The copper stem of a vacuum interrupter slides in and out through a steel bellows. Something must keep it central, and keep it from turning, because twist would damage the bellows. The datum is the outer face of the interrupter's lower lid; "in" is toward the contacts.

- **Stem:** 28 mm round with two flats 25 mm apart. When open, the flats run from 42 mm outside the datum to 25 mm inside. Closing moves the stem 9 mm in.
- **Lid:** 1 mm sheet with a 36 mm hole.
- **Bellows:** 38 mm inside, begins at the lid's inner face, and must not be touched.
- **Outside the lid:** a round recess of 44 mm, open at its end.
- **Motion:** up to 1.1 m/s, 10,000 operations, no lubricant.
- **Heat:** the stem carries 1250 A, and the silvered joint at its outer end may reach 115 °C.
- **Surroundings:** dry air; it is fitted after the interrupter has left the furnace.
- 6,000 a year; a mould can be paid for.

I make the guide a flanged sleeve, moulded in PA6, which slides dry on copper. It can be plastic because it goes in after the furnace. But the stem is hot in service, and plain PA6 lasts for years only up to some 80 to 100 °C, so the grade must be heat-stabilised and rated for 115 °C in long service.

The bore follows the stem's round and its two flats. Play is 0.4 mm a side at the flange and, through the mould's draft, 0.15 mm at the inner end. There the flats let the stem turn by only about 1.4 degrees either way. The sleeve reaches 22 mm in and the flats 25 mm, so the round part of the stem never runs into it.

The outside has matching flats, so the wall is an even 2.6 mm and cools evenly. At 34 mm across, the sleeve stays 2 mm clear of the bellows. Four small ribs at its root reach out to 35.9 mm and centre it in the lid's hole. They end 1 mm past the lid, and there clear the bellows by 1 mm.

The flange, 43 mm across, fits the recess and overlaps the lid by 3.5 mm, as a land for adhesive. The adhesive alone keeps the guide from turning in its round hole, so it must be an epoxy that is also rated for 115 °C.

The model, in CadQuery:

```python
"""Stem guide. A sleeve of even wall, which follows the flats of the stem."""

import math
import cadquery as cq

DRAFT = 1
SLIM_DRAFT = 0.6
ROOT_R = 0.7
CAP_T = 1
STEM_D = 28
STEM_KEY = 12.5
NECK_D = 36
GUIDE_FLANGE, GUIDE_L, GUIDE_PLAY = (43, 2.2), 22, 0.4


def keyed(radius, flat):
    """A circle with two flats."""
    return cq.Sketch().circle(radius).rect(2 * flat, 3 * radius, mode="i").vertices().fillet(1)


(flange_d, t), r, bore = GUIDE_FLANGE, NECK_D / 2 - 1, STEM_D / 2 + GUIDE_PLAY

flange = cq.Workplane("XY", origin=(0, 0, -t)).circle(flange_d / 2).extrude(t)
sleeve = (
    cq.Workplane("XY")
    .placeSketch(keyed(r, STEM_KEY + r - STEM_D / 2))
    .extrude(GUIDE_L, taper=SLIM_DRAFT)
)

# the inside corner between the sleeve and the flange
root = cq.selectors.BoxSelector((-r - 1, -r - 1, -0.1), (r + 1, r + 1, 0.1), boundingbox=True)
body = flange.union(sleeve).edges(root).fillet(ROOT_R)

# four ribs centre it in the lid's hole
rib_l = CAP_T + 1
ribs = (
    cq.Workplane("XY")
    .polarArray(NECK_D / 2 - 1.28, 45, 360, 4)
    .circle(2.4 / 2 + rib_l * math.tan(math.radians(DRAFT)))
    .extrude(rib_l, taper=DRAFT)
)

core = (
    cq.Workplane("XY", origin=(0, 0, -t))
    .placeSketch(keyed(bore, STEM_KEY + GUIDE_PLAY))
    .extrude(GUIDE_L + t, taper=SLIM_DRAFT)
)

result = body.union(ribs).cut(core)
```
